Open-topped enclosure joining a spindle motor's leads to its supply; 3,000 a year. Datum: centre of the rear bracket's pad, 129.4 mm above the motor's axis; x rearward, y across.

- Pad: M6 threads at (±18, ±38), another for earth at (0, -38); 36 mm lead hole at x = -2; gasket gap 1.6 mm.
- Fan housing: 248 mm round behind x = 61. M5 thread in its top rail at x = 122, 2.3 mm below the pad, face falling 1° rearward.
- Grommets: 20 mm holes, 3 mm wall, at (43, -30) and (43, 60).
- Lid joint: 210 x 228 mm, centred at x = 47.5; eight M4 screws at corners and mid-sides, 5.5 mm in.
- Conduit gland, negative y side: 44 mm hole, 60 mm flat seat.
- Inside: terminal fittings on M4 pairs 90, 43 and 34 mm apart; two M4 cable clips; M5 fan earth.
- Load: 500 N down on the lid at x = 137.5.
- 40 °C, coolant mist, IP54.

The gland's 60 mm seat decides the shape. The tray is only 43.4 mm from underside to rim, so its rear half drops another 39 mm down both sides of the fan housing. The underside there follows a 132 mm radius, 8 mm clear of the housing's round part.

Die casting in A380 forms this saddle, the screw posts and the bosses in one piece, and 3,000 a year repays the die. Walls are 3 mm with 1.5° draft. The gland's seat leans with the wall, parallel to its backing, so the gland clamps an even 3 mm.

The hand load acts behind the pad. A foot on the rail takes 500 x (137.5 - 18) / (122 - 18) = 575 N. Without it, the front pair of pad screws would have to hold 500 x 119.5 / 36 = 1,660 N.

The floor thickens to 5 mm over the pad, where 1.6 mm feet set the gasket's gap. The earth screw passes through a boss and foot into the iron. Threads for the fittings are blind, so they don't open the floor to coolant.

The model, in CadQuery:

```python
"""Terminal box, from the middle of its floor's underside: 47.5 mm rearward of the pad's centre and 1.6 mm above it."""

import math
import cadquery as cq

HALF = 129
STATOR_AT, STATOR_L = 68, 185
REAR_AT, REAR_L = STATOR_AT + STATOR_L, 60
TOP_PAD_W, LEAD_HOLE_D, LEAD_HOLE_Z = 104, 36, 28
PAD_HOLES = [*((x, z) for x in (-38, 38) for z in (12, 48)), (-38, 30)]  # four for the box, and one for the supply's earth screw
GROMMET_HOLE = 20
HOUSING_AT = REAR_AT + REAR_L
TAIL_Z = 92
BOX_AT, BOX_R, BOX_L, BOX_W, BOX_WALL, BOX_CORNER = 330.5, 131, 210, 228, 3, 5
SKIRT, SKIRT_X, SADDLE_R = 39, (8, 24), 132
ENTRY_X, ENTRY_D, ENTRY_SEAT_D, ENTRY_SEAT_Y = 49.5, 44, 61, -109.5  # left open for the machine builder's conduit gland
LID_Z = 45
LID_INSET = 5.5
LID_SCREWS = [(i * (BOX_L / 2 - LID_INSET), j * (BOX_W / 2 - LID_INSET)) for i in (-1, 0, 1) for j in (-1, 0, 1) if i or j]
GASKET_GAP = 1.6
FOOT_D = 12
BOX_H = LID_Z - GASKET_GAP
PAD_X, PLINTH_T = REAR_AT + REAR_L / 2 - BOX_AT, 5  # the floor is thicker where it is screwed down
FEET = [(REAR_AT + z - BOX_AT, x) for x, z in PAD_HOLES]
FLOOR_SCREWS, FRAME_EARTH = FEET[:4], FEET[4]  # the earth screw goes through a bare boss and foot into the iron
TAIL = (HOUSING_AT + TAIL_Z - BOX_AT, 0)
TAIL_SEAT = 4
LEAD_X = REAR_AT + LEAD_HOLE_Z - BOX_AT
CABLE_HOLES = [(-4.5, -30), (-4.5, 60)]  # encoder, fan; behind the power block all room is left to the supply's cables
BOSS_TOP = 14
POWER_BLOCK = (24, 17)
POWER_EARS = 90
FAN_BLOCK = (-45, 82)
FAN_EARS = 43
SOCKET, SOCKET_EARS = (-30, -84), 34
CLIPS = [(-76, -53), (-47.5, 50)]
CLIP_POST = 27
FAN_EARTH = (-86, 18)
FITTING_SCREWS = [(x, y + s * ears / 2) for (x, y), ears in ((POWER_BLOCK, POWER_EARS), (FAN_BLOCK, FAN_EARS), (SOCKET, SOCKET_EARS)) for s in (-1, 1)]
PITCH = {3: 0.5, 4: 0.7, 5: 0.8, 6: 1, 8: 1.25, 12: 1.75, 16: 2}
TAP_DRILL = {3: 2.5, 4: 3.3, 5: 4.2, 6: 5, 8: 6.8, 12: 10.2, 16: 14}
CLEAR = {3: 3.4, 4: 4.5, 5: 5.5, 6: 6.6}


def turned(*profile):
    """A solid about Z from the corners (r, z) of its section."""
    return cq.Workplane("XZ").polyline(profile).close().revolve(360, (0, 0, 0), (0, 1, 0))


def drafted(origin, width, height, corner, length, angle):
    """A rounded rectangle drawn out from the origin; its walls lean in by the angle."""
    outline = cq.Sketch().rect(width, height).vertices().fillet(corner)
    return cq.Workplane("XY", origin=origin).placeSketch(outline).extrude(length, taper=angle)


def drill_depth(d, depth):
    return depth + 3 * PITCH[d]


def tapped(d, depth):
    """A blind thread, down from the origin."""
    core, end = TAP_DRILL[d] / 2, drill_depth(d, depth)
    return turned((0, 0), (d / 2, 0), (d / 2, -depth), (core, -depth), (core, -end), (0, -end))


MOUTH_R = HALF - 0.3
RAIL_R = MOUTH_R - TAIL_Z * math.tan(math.radians(1))  # under the box's tail foot


def lid_lobes(radius):
    """A lobe round each lid screw, running out through the edge."""
    lobes = cq.Workplane("XY")
    for x, y in LID_SCREWS:
        at = (x + 5 * (x > 0) - 5 * (x < 0), y + 5 * (y > 0) - 5 * (y < 0), BOX_H)
        lobes = lobes.add(drafted(at, 2 * radius + 10 * (x != 0), 2 * radius + 10 * (y != 0), radius - 0.1, -BOX_H - SKIRT, -1))
    return lobes


def box_form(inset):
    """A tray whose rear half drops on both sides of the fan housing."""
    tray = drafted((0, 0, BOX_H), BOX_L - 2 * inset, BOX_W - 2 * inset, BOX_CORNER if inset else BOX_CORNER + 1, inset - BOX_H - SKIRT, 1.5)
    rear = (
        cq.Workplane("XZ")
        .polyline([(-BOX_L, inset), (-BOX_L, inset - SKIRT), (SKIRT_X[1] + 0.7 * inset, inset - SKIRT), (SKIRT_X[0] + 0.7 * inset, inset)])
        .close()
        .extrude(BOX_W, both=True)
    )
    radius = SADDLE_R + inset
    half_flat = math.sqrt(radius**2 - (BOX_R + inset) ** 2)
    saddle = (
        cq.Workplane("YZ")
        .moveTo(-half_flat, inset)
        .threePointArc((0, -BOX_R - radius), (half_flat, inset))
        .close()
        .extrude(BOX_L)
    )

    def underside(e):
        c = e.Center()
        return c.z < inset + 0.1 and (e.Length() > 3 and abs(c.y) > 90 or c.x < -90)

    return tray.cut(rear).cut(saddle).edges().filter(underside).fillet(1.5)


def box_outside():
    body = box_form(0)
    for x, y in FEET:
        foot = turned((0, -GASKET_GAP), (FOOT_D / 2 - 0.2, -GASKET_GAP), (FOOT_D / 2, 0), (0, 0))
        body = body.union(foot.translate((x, y, 0)))
    tail_foot = turned((0, 0), (5, 0), (5.5, 5), (0, 5)).rotate((0, 0, 0), (0, 1, 0), 1)
    body = body.union(tail_foot.translate((*TAIL, RAIL_R - BOX_R)))
    for places, d in ((FLOOR_SCREWS, CLEAR[6]), (CABLE_HOLES, GROMMET_HOLE), ([(LEAD_X, 0)], LEAD_HOLE_D)):
        body = body.cut(cq.Workplane("XY").pushPoints(places).circle(d / 2).extrude(PLINTH_T, both=True))
    return body


def box_room():
    room = box_form(BOX_WALL)
    for lobe in lid_lobes(4.6).vals():
        room = room.cut(cq.Workplane(obj=lobe))
    room = room.cut(drafted((PAD_X, 0, 0), REAR_L, TOP_PAD_W + 12, 6, PLINTH_T, 15))
    for places, r, top in ((FITTING_SCREWS, 4.5, BOSS_TOP), ([FRAME_EARTH, FAN_EARTH], 6, BOSS_TOP), ([TAIL], 5.5, TAIL_SEAT)):
        boss = turned((0, -30), (r + 1, -30), (r, 0), (0, 0))
        for x, y in places:
            room = room.cut(boss.translate((x, y, top)))
    for x, y in CLIPS:
        room = room.cut(turned((0, 0), (4.6, 0), (4, CLIP_POST), (0, CLIP_POST)).translate((x, y, 0)))
    backing_r = ENTRY_SEAT_D / 2 + BOX_WALL
    backing = (  # backs the gland's seat
        cq.Workplane("XY", origin=(ENTRY_X, ENTRY_SEAT_Y + BOX_WALL, 0))
        .transformed(rotate=(91.5, 0, 0))
        .moveTo(-backing_r, 0)
        .threePointArc((0, backing_r), (backing_r, 0))
        .lineTo(35, -45)
        .lineTo(-35, -45)
        .close()
        .extrude(10)
    )
    return room.cut(backing)


def box_entry():
    """The cable entry, formed by a slide; the gland's seat leans with the wall, parallel to its backing."""
    hole, seat = ENTRY_D / 2, ENTRY_SEAT_D / 2
    entry = turned((0, -5), (hole - 0.4, -5), (hole, 0), (seat - 0.3, 0), (seat + 3, 47), (0, 47))
    return entry.rotate((0, 0, 0), (1, 0, 0), 91.5).translate((ENTRY_X, ENTRY_SEAT_Y, 0))


BOX_THREADS = [*((x, y, BOX_H, 4, 10) for x, y in LID_SCREWS), *((x, y, BOSS_TOP, 4, 8.5) for x, y in FITTING_SCREWS),
               (*FAN_EARTH, BOSS_TOP, 5, 9.5), *((x, y, CLIP_POST, 4, 11) for x, y in CLIPS)]
BOX_HOLES = [(*FRAME_EARTH, BOSS_TOP, CLEAR[6]), (*TAIL, TAIL_SEAT, CLEAR[5])]

part = box_outside().cut(box_room()).cut(box_entry())
for x, y, z, d, depth in BOX_THREADS:
    part = part.cut(tapped(d, depth).translate((x, y, z)))
for x, y, z, d in BOX_HOLES:
    part = part.copyWorkplane(cq.Workplane("XY", origin=(0, 0, z))).pushPoints([(x, y)]).hole(d)

result = part
```
